A technician carries a wafer lift by two grips that fold away. This arm joins the left grip to the lift. Datum: pivot axis at the foot block's outer face; distances outward.
- Stud on the pivot axis: 9.95 mm thick to 43 mm, tapering to 6 mm at 45 mm, M6 at its end.
- Knob and 12.5 mm disc spring press on the arm's end at 63.5 mm.
- Grip: 16 mm thick, with an 11.04 mm spigot 13.5 mm long. The stud passes through a 6.6 mm hole in it, 8 mm from its shoulder.
- Stop on the block: 6.4 mm thick, its face 8.1 mm in front of the axis. Home, the arm must lock with the grip upright or forward; pulled out 5 mm, it must turn between them.
- The cover's side is at 2.5 mm, its lower edge 12 mm above the axis. Fingers need 40 mm beside it.
- Load: 150 N on the grip.
- Yearly need: 100.

A square arm can lock against a flat stop in both positions, so I mill this one from 16 mm aluminium 6061-T6 and anodise it. Its sides lie 8 mm from the axis, 0.1 mm from the stop.

To let it turn, the first 2 mm have one corner rounded to 8 mm radius, the corner between the front and the grip's side. Pulled out 5 mm, the full square starts at 7 mm, past the 6.4 mm stop, and the round corner swings by. The other corners end the movement after a quarter turn. The long edges have 1.6 mm chamfers. The turning arm reaches 10.2 mm from its axis and clears the cover.

The stud's bore is 10 mm wide and 46 mm deep, which spreads the load along the stud and leaves 3 mm walls. A 6.6 mm hole carries on to the end.

The grip's 11 mm socket sits at 55.5 mm. That leaves 45 mm for fingers and keeps the spigot clear of the stud's thick part.

The part in CadQuery (millimetres):

```python
"""Left arm."""

import cadquery as cq

CLEAR = {3: 3.4, 4: 4.5, 5: 5.5, 6: 6.6}
LEAD_IN = 0.5
ARM, ARM_L, ARM_EDGE = 16, 63.5, 1.6
GRIP_D = 16
GRIP_AT = ARM_L - GRIP_D / 2
SPIGOT_D = 11
SPIGOT_L = 13.5
STUD_D = 10
STUD_BODY = 45
ARM_ROOT = 2


def make_right_arm():
    """Runs along x from the standoff block, with the grip's socket facing up."""
    arm = (
        cq.Workplane("XY")
        .box(ARM_L, ARM, ARM, centered=(False, True, True))
        .edges("|X")
        .chamfer(ARM_EDGE)
    )
    # Pushed home, the square lies against the swivel stop and is locked both ways. Pulled out, only the root is beside the stop,
    # and its one round corner lets it make a quarter turn
    corner = (
        cq.Workplane("YZ")
        .rect(ARM, ARM, centered=False)
        .extrude(ARM_ROOT)
        .cut(cq.Workplane("YZ").circle(ARM / 2).extrude(ARM_ROOT))
    )
    # Stud bore with a lead-in at the mouth and the drill's cone at the end
    stud = (
        cq.Workplane("XY")
        .polyline(
            [
                (0, 0),
                (0, STUD_D / 2 + LEAD_IN),
                (LEAD_IN, STUD_D / 2),
                (STUD_BODY + 1, STUD_D / 2),
                (STUD_BODY + 1 + 0.3 * STUD_D, 0),
            ]
        )
        .close()
        .revolve(360, (0, 0, 0), (1, 0, 0))
    )
    screw = cq.Workplane("YZ").circle(CLEAR[6] / 2).extrude(ARM_L)
    # Grip's socket with a lead-in at the mouth
    socket = (
        cq.Workplane("XZ", origin=(GRIP_AT, 0, ARM / 2))
        .polyline(
            [
                (0, 0),
                (SPIGOT_D / 2 + LEAD_IN, 0),
                (SPIGOT_D / 2, -LEAD_IN),
                (SPIGOT_D / 2, -(SPIGOT_L + 0.5)),
                (0, -(SPIGOT_L + 0.5)),
            ]
        )
        .close()
        .revolve(360, (0, 0, 0), (0, 1, 0))
    )
    return arm.cut(corner).cut(stud).cut(screw).cut(socket)


right = make_right_arm()
result = right.mirror("YZ")
```
